This cover keeps dirt and the odd raindrop off a drone's circuit boards. Heights are from the underside of its rim, radii from its vertical axis.
- It is bonded to a flat ring, 181 mm outside and 150 mm inside.
- Under it, to be cleared:
  - heads of the holding posts, out to radius 81.7, up to 4.2 mm high
  - motor leads, out to radius 73.5 at 12 mm high
  - the boards' corners and studs, within radius 37, up to 64 mm high
- A satellite antenna and a compass work beneath it.
- The crew should see the plugs before take-off.
- 300 a year, outdoors, handled at every flight.

The antenna rules out metal, and the crew want to look in, so the dome is clear PETG. At 300 a year it is thermoformed over one tool.

It is part of a sphere of 85 mm radius with a nominal 1 mm wall. The post heads set that radius: at their height the inside measures 83.4 mm, which clears them by 1.7 mm. The boards then have room too: 37 mm from the axis the inside is still 68 mm high, 4 mm more than they need.

The sphere's centre lies 6 mm below the rim. The wall therefore already leans inward by 4 degrees where it meets the flange, and the dome lifts off its tool. A flat flange out to 181 mm matches the ring and gives the glue its seat, with a rounded corner where it turns up. Two 0.3 mm steps run round the dome.

CAD program (CadQuery, mm):

```python
"""Dome."""

import math

import cadquery as cq

DOME_R, DOME_WALL, DOME_SUNK, DOME_FLANGE_D = 85, 1, 6, 181
DOME_STEP, DOME_STEP_ZS = 0.3, (35, 74)  # from the sphere's centre


def dome_body(inset):
    """The dome and its flange as one solid, inset by a wall for the hollow."""
    top = DOME_WALL - inset
    flange_r = DOME_FLANGE_D / 2 + 30 * inset
    radii = [DOME_R - inset - k * DOME_STEP for k in range(len(DOME_STEP_ZS) + 1)]
    zs = [top + DOME_SUNK] + [z * (1 - inset / DOME_R) for z in DOME_STEP_ZS] + [radii[-1]]

    def on_sphere(r, z):
        return (math.sqrt(r**2 - z**2), z - DOME_SUNK)

    half = cq.Workplane("XZ").moveTo(0, -5).lineTo(flange_r, -5).lineTo(flange_r, top)
    for r, z0, z1 in zip(radii, zs, zs[1:]):
        half = half.lineTo(*on_sphere(r, z0)).threePointArc(on_sphere(r, (z0 + z1) / 2), on_sphere(r, z1))

    return (
        half.close()
        .revolve(360, (0, 0), (0, 1))
        .edges("%CIRCLE")
        .filter(lambda e: abs(e.Center().z - top) < 0.01 and e.radius() < DOME_R + 1)
        .fillet(1.5 + inset)
    )


result = dome_body(0).cut(dome_body(DOME_WALL))
```
